The tube of a drop-out fuse stands on a folding knee. This fitting joins the tube to the knee and carries the catch that keeps the knee straight.

Datum: the centre of the tube's lower mouth; z runs up the tube, x toward the insulator.
- The tube is 27 mm outside, and its mouth must stay open for gas.
- The knee's other half is a blade 12 mm thick, on a 5.8 mm pin along y at x = 27.5, z = 27.
- Two latch fingers stand at x = 23.5 and reach up to z = 0.9, each 12.3 to 13.5 mm from the middle. They must block the catch from the front. The knee's other half backs it at about x = 27.9.
- The knee's moment is 0.8 Nm.
- The knee folds 44.5 degrees. This fitting must then stop the blade, whose corner has come round to about x = 21.
- When the fuse falls, this fitting's front takes an estimated 1.7 kN.
- The tube end lifts out between contacts 35 mm apart.
- 40,000 a year, outdoors.

A sleeve, a fork and a hanging catch in one piece suit investment casting, in brass. Only the bore and the pin holes are machined.

The sleeve is 32 mm outside, which leaves 1.5 mm a side between the contacts, and 34 long. Its 27.1 mm bore goes right through, and the tube projects 9 mm below it, so nothing narrows the mouth. Adhesive fills the gap, and a 3 mm cross pin, half in the tube's wall, backs it up. A boss thickens the sleeve round the pin.

The fork has a 12.6 mm slot for the 12 mm blade and two 5.2 mm arms. Below it the catch plate, 28 mm wide and about 4 thick, hangs to z = -4.5, so the fingers overlap it by 5.4 mm. They are about 29 mm from the pin and share 0.8 / 0.029 = 28 N. The plate's stem is only 14 mm wide, which leaves the fingers free on both sides.

CAD program (build123d, mm):

```python
"""Lower ferrule. A sleeve with two arms for the toggle pin, and the catch under them."""

from build123d import *

PIN_HOLE = 6
FLIPPER_ROOM = 28
ARM_L = 27.5
ARM_Z = 27
ARM_H = 12.5
ARM_SPAN = 23
ARM_GAP = 12.6
TUBE_D = 27
FERRULE_D = 32
GLUE_GAP = 0.1
SOCKET_BORE, SOCKET_LEAD = TUBE_D + GLUE_GAP, 0.5
LOWER_FERRULE_Z = 9
FERRULE_L = 34
CATCH_X, CATCH_Z, CATCH_STEM_W = (23.7, 27.85), (-4.5, 13.5), 14  # a plate that hangs behind the latch fingers
CROSS_PIN_D, CROSS_PIN_L, CROSS_BOSS_D = 3, 24, 8
LOWER_PINS = [(-TUBE_D / 2, ARM_Z)]
ON_FLOOR = (Align.CENTER, Align.CENTER, Align.MIN)


def outline(corners):
    """A face through corners, rounded where they have a radius."""
    with BuildSketch() as face:
        with BuildLine():
            FilletPolyline(*[c[:2] for c in corners], radius=[c[2] if len(c) == 3 else 0 for c in corners], close=True)
        make_face()
    return face.sketch


def across(places, diameter):
    """Cylinders along y, as long as a cross pin."""
    with BuildPart() as rods:
        with BuildSketch(Plane.XZ), Locations(*places):
            Circle(diameter / 2)
        extrude(amount=CROSS_PIN_L / 2, both=True)
    return rods.part


machined = True

(front, back), (low, high), mouth = CATCH_X, CATCH_Z, LOWER_FERRULE_Z + FERRULE_L
with BuildPart() as ferrule:
    with BuildSketch(Plane.XZ):
        SlotCenterPoint((ARM_L / 2, ARM_Z), (ARM_L, ARM_Z), ARM_H)
    extrude(amount=ARM_SPAN / 2, both=True)
    with BuildSketch(Plane.XY.offset(ARM_Z)), Locations((ARM_L + 3.5, 0)):  # the root of the fork stops the toggle's fold
        RectangleRounded(20, ARM_GAP, 0.5)
    extrude(amount=ARM_H, both=True, mode=Mode.SUBTRACT)
    with BuildSketch(Plane.XZ):
        add(outline([(0, LOWER_FERRULE_Z), (front - 5, LOWER_FERRULE_Z, 2), (front, LOWER_FERRULE_Z - 5), (front, high), (0, high)]))
    extrude(amount=CATCH_STEM_W / 2, both=True)
    with BuildSketch(Plane.XZ):
        add(outline([(front, low, 1), (back, low, 1), (back, high, 1), (front, high)]))
    extrude(amount=FLIPPER_ROOM / 2, both=True)
    with Locations((0, 0, LOWER_FERRULE_Z)):
        Cylinder(FERRULE_D / 2, FERRULE_L, align=ON_FLOOR)
    add(across(LOWER_PINS, CROSS_BOSS_D))
    if machined:
        with Locations((0, 0, mouth)):
            CounterSinkHole(SOCKET_BORE / 2, SOCKET_BORE / 2 + SOCKET_LEAD, FERRULE_L, 90)
        add([across(LOWER_PINS, CROSS_PIN_D), across([(ARM_L, ARM_Z)], PIN_HOLE)], mode=Mode.SUBTRACT)

result = ferrule.part
```
